- The standard tool face of a 3 kg robot arm, carried by a force sensor.
- Datum: tool face z = 0, on the tool axis; z runs toward the arm.
- Tool side, ISO 9409-1-50-4-M6: 63 mm across; four M6 threads on a 50 circle at 45°; 31.5 H7 recess; 6 H7 pin hole at 90° on the same circle. The tool's pilot is 5 long and its screws enter 9 mm.
- Sensor side: hub 24 mm across, face at z = 16, with an 8 mm bore. Six M3 × 10 screws come through it on a 16 circle from 0° and enter 4.5 mm. A 3 mm dowel sits 9 from the axis at 90°.
- The sensor's outer wall also starts at z = 16, and nothing but the hub may carry load. A soft foam ring seals between.
- Hard stop: 23 N m of tilt.
- Indoors, splashes. 2,000 a year.

Load may reach the sensor only through its hub. The flange therefore ends at z = 15.5, and a 24 mm boss bridges the last 0.5 mm. A 7.96 mm pilot centres it in the hub and the dowel fixes its angle.

The M6 threads set the thickness. Each is 11 mm deep, and with its drill point the hole ends 14.9 mm down, so 15.5 mm keeps it closed. On the other side the M3 holes stop 1.8 mm short of the 6.2 mm deep recess.

With 23 N m tilting the boss about its edge, the worst M3 screw sees about 440 N, which it bears well.

The part is turned from 6061-T6, which suits its round recess and pilot, then drilled and anodised. Countersinks lead in the tool's screws and pin. There is also a small flat on the rim at −70°.

The model, in build123d:

```python
"""Tool flange. Only its boss touches the sensor, so every load on the tool goes through the sensor's hub."""

import math
from build123d import *

RUNNING_GAP = 0.5
COLLAR = 1
NECK_STEP = 1.7
SPIGOT_PLAY = 0.04
LEAD_IN = 0.5
DOWEL_D = 3
DOWEL_SEAT = 3.5
WALL = 2.5
AXLE_WALL = 1
HUB_HEIGHT = 2.6
CUP_FLOOR = 1
CARRIER = 8
CARRIER_PILOT = 3
PILOT_STEP = 0.5
GUIDE_RIDGE = 1.8
GUIDE_DEPTH = 8.8
WAVE_SPRING = 1
FRICTION_WASHER = 1
BRAKE_SPRING = 2.4
BRAKE_PLATE = 0.8
SHAFT_FLAT = 0.45
BRAKE_SHIM = 0.3
STAR, STAR_LIFT = 1.5, 0.6
PIN_LENGTH = 8.4
BOARD = 1.6
PLATE = 1.6
SHORT_POST, LONG_POST = 8, 12
MAGNETIC_READER = (4, 8, 10.5)
DISC_LIFT, RING_LIFT = 2.8, 6.5
RING = 1
READER_GAP = 0.7
TOOL_BOLTS, TOOL_RECESS, TOOL_RECESS_DEPTH, TOOL_PIN = 50, 31.5, 6.2, 6
TOOL_THREAD = 11
TOOL_SINK = 7
TOOL_FLAT = 29.5  # from the axis
FRONT_FLAT = (-70, 6, 6)  # angle, height of its middle, width
FLANGE_THICK, SENSOR_GAP = 15.5, 0.5
HUB_D, HUB_PILOT, HUB_PILOT_HEIGHT, HUB_SCREWS, HUB_THREAD, HUB_DOWEL = 24, 8, 3, 16, 6, 9
SENSOR_Z = FLANGE_THICK + SENSOR_GAP
HUB_SCREW_ANGLES = range(0, 360, 60)
PITCH = {1.6: 0.35, 2: 0.4, 2.5: 0.45, 3: 0.5, 4: 0.7, 6: 1}


def tan(angle):
    return math.tan(math.radians(angle))


def polar(radius, angle, z=0):
    return Vector(radius * math.cos(math.radians(angle)), radius * math.sin(math.radians(angle)), z)


class Size:
    """One size of the arm's joints. The flange takes only its diameter from here."""

    def __init__(self, name, **sizes):
        self.name = name
        vars(self).update(sizes)
        self.r = self.d / 2
        self.neck_r = self.r - NECK_STEP
        self.out = self.end + RUNNING_GAP + COLLAR
        self.spline_z = -self.out + self.flange
        self.race_z = self.spline_z + self.spline_t
        self.gear_z = self.race_z + self.race_t + self.brim_t
        self.spring_z = self.gear_z + 1
        self.front_bearing_z = self.spring_z + WAVE_SPRING
        self.boss_z = self.spring_z + self.bearing_t
        self.seal_boss = min(self.bearing_d / 2 + WALL, self.pitch_d / 2 - 1)
        self.stack_top = self.stack_z + self.stack
        self.seat_z = self.stack_top + self.winding + 3.5
        self.carrier_top = self.seat_z + CARRIER
        self.rear_bearing_z = self.seat_z - CARRIER_PILOT
        self.register_d, self.register_z = self.stator_d + 2 * PILOT_STEP, self.rear_bearing_z - 0.5
        self.star_z = self.carrier_top + GUIDE_RIDGE + STAR_LIFT
        self.brake_spring_z = self.star_z - FRICTION_WASHER - BRAKE_PLATE - BRAKE_SPRING
        self.brake_plates = (self.brake_spring_z - BRAKE_PLATE, self.brake_spring_z + BRAKE_SPRING, self.star_z + STAR + FRICTION_WASHER)
        self.circlip_z = self.brake_plates[0] - self.circlip
        self.upper_circlip_z = self.brake_plates[-1] + BRAKE_PLATE + BRAKE_SHIM
        self.flats = self.shaft - 2 * SHAFT_FLAT
        self.board_z = self.carrier_top + SHORT_POST
        self.board_top = self.board_z + BOARD
        self.plate_z = self.board_top + LONG_POST
        self.post_top = self.plate_z + PLATE + SHORT_POST
        self.pin_z = self.carrier_top + GUIDE_RIDGE - PIN_LENGTH
        self.guide_z = self.carrier_top + GUIDE_RIDGE - GUIDE_DEPTH
        self.axle_z = -self.out - CUP_FLOOR
        self.axle_top = self.board_top + RING_LIFT + HUB_HEIGHT + RING
        self.journal, self.tail_seat, self.tail_t = self.axle_bearing
        self.tail_bearing_z = self.board_top + DISC_LIFT - self.tail_t
        self.axle_seat, self.axle_bore, self.shaft_bore = self.axle - 2, self.journal - 2 * AXLE_WALL, self.tail_seat - 1
        self.race_seal_d, self.race_seal_t = self.race_d + 2, self.seal_t - 1
        self.race_seal_top = self.race_z + 1 + self.race_seal_t
        self.hub_top = self.gear_z - self.seal_t - 1
        self.nose = self.axle + 4
        self.seal_d = self.shaft + 6
        self.pin_r = self.shaft / 2 + 11
        self.disc_r = self.shaft / 2 + 5
        self.optical_r, self.magnetic_r = self.disc_r - 1, self.disc_r + READER_GAP + MAGNETIC_READER[0] / 2
        self.board_r = self.r - 3.6
        self.board_flat = self.r - 9


SMALL = Size("Small", d=63, end=41, top=47, rim=27, slope=12, cap_edge=7, blend=4,
             neck=8.5, spigot=54, seam_screw=3, seam_screw_length=8, screws=6,
             gear=11, pitch_d=28, gear_d=57, gear_bolts=51.5, race_d=44, spline_d=42, spline_bolts=36, screw=2.5,
             flange=3.5, spline_t=5, race_t=9.5, brim_t=2, gear_screws=6, gear_screw_length=16, output_screws=6, output_screw_length=14,
             stator_d=40, stator_bore=25.5, rotor_bore=17, slots=12, stack_z=-12.5, stack=10, winding=3,
             shaft=15, bearing_d=24, bearing_t=5, seal_t=3, axle=10, axle_bearing=(8, 12, 3.5), cord_bore=29.5,
             circlip=1, washer_d=22, shim_d=21, brake_spring=(0.3, 3.8, 70), preload=(4, 0.3, 45), brake="Wrist brake",
             post_r=24, plate_r=13, socket_r=18, socket_row=(-8, 1, 8.5))
ON_FLOOR = (Align.CENTER, Align.CENTER, Align.MIN)
FLIP = Rot(180, 0, 0)


def section(*points):
    """Half section of a round piece. A point is (r, z), (r, z, chamfer) or (r, z, 0, fillet)."""
    with BuildSketch(Plane.XZ) as sketch:
        with BuildLine():
            Polyline(*[p[:2] for p in points], close=True)
        make_face()
        for r, z, *edge in points:
            corner = sketch.vertices().sort_by_distance((r, z, 0))[0]
            if len(edge) == 1:
                chamfer(corner, edge[0])
            elif edge:
                fillet(corner, edge[1])
    return sketch.sketch


def drill_depth(d, thread_depth):
    return thread_depth + 3 * PITCH[d]


def tapped(d, depth):
    """A blind tapped hole that runs down from z = 0."""
    core, floor = (d - PITCH[d]) / 2, -drill_depth(d, depth)
    with BuildPart() as hole:
        revolve(section((0, 0), (d / 2, 0), (d / 2, -depth), (core, -depth), (core, floor), (0, floor - core * tan(20))), Axis.Z)
    return hole.part


def around(radius, angles, z=0):
    return [Pos(polar(radius, a, z)) for a in angles]


def radial(radius, angle, z):
    """A place on a round wall, with z pointing out of it."""
    return Location(Plane(polar(radius, angle, z), x_dir=(0, 0, 1), z_dir=polar(1, angle)))


FOOT_BOLT_ANGLES = TOOL_BOLT_ANGLES = (45, 135, 225, 315)


def tool_flange_section():
    r, hub, pilot, top = SMALL.r, HUB_D / 2, (HUB_PILOT - SPIGOT_PLAY) / 2, SENSOR_Z + HUB_PILOT_HEIGHT
    return section((0, TOOL_RECESS_DEPTH), (TOOL_RECESS / 2, TOOL_RECESS_DEPTH), (TOOL_RECESS / 2, 0, LEAD_IN), (r, 0, LEAD_IN),
                   (r, FLANGE_THICK, 0.2), (hub, FLANGE_THICK), (hub, SENSOR_Z), (pilot, SENSOR_Z), (pilot, top, LEAD_IN), (0, top))


def side_flat(angle, z, width):
    with BuildPart() as flat:
        with Locations(radial(TOOL_FLAT, angle, z)):
            Box(width, SMALL.d, 5, align=ON_FLOOR)
    return flat.part


with BuildPart() as flange:
    revolve(tool_flange_section(), Axis.Z)
    with Locations(*[p * FLIP for p in around(TOOL_BOLTS / 2, TOOL_BOLT_ANGLES)]):
        add(tapped(6, TOOL_THREAD), mode=Mode.SUBTRACT)
    with Locations(Pos(0, TOOL_BOLTS / 2) * FLIP):
        Hole(TOOL_PIN / 2, TOOL_RECESS_DEPTH)
    with Locations(*around(TOOL_BOLTS / 2, (*TOOL_BOLT_ANGLES, 90))):
        Cone(TOOL_SINK / 2, 0, TOOL_SINK / 2, align=ON_FLOOR, mode=Mode.SUBTRACT)
    add(side_flat(*FRONT_FLAT), mode=Mode.SUBTRACT)
    with Locations(*around(HUB_SCREWS / 2, HUB_SCREW_ANGLES, SENSOR_Z)):
        add(tapped(3, HUB_THREAD), mode=Mode.SUBTRACT)
    with Locations((0, HUB_DOWEL, SENSOR_Z)):
        Hole(DOWEL_D / 2, DOWEL_SEAT)

result = flange.part
```
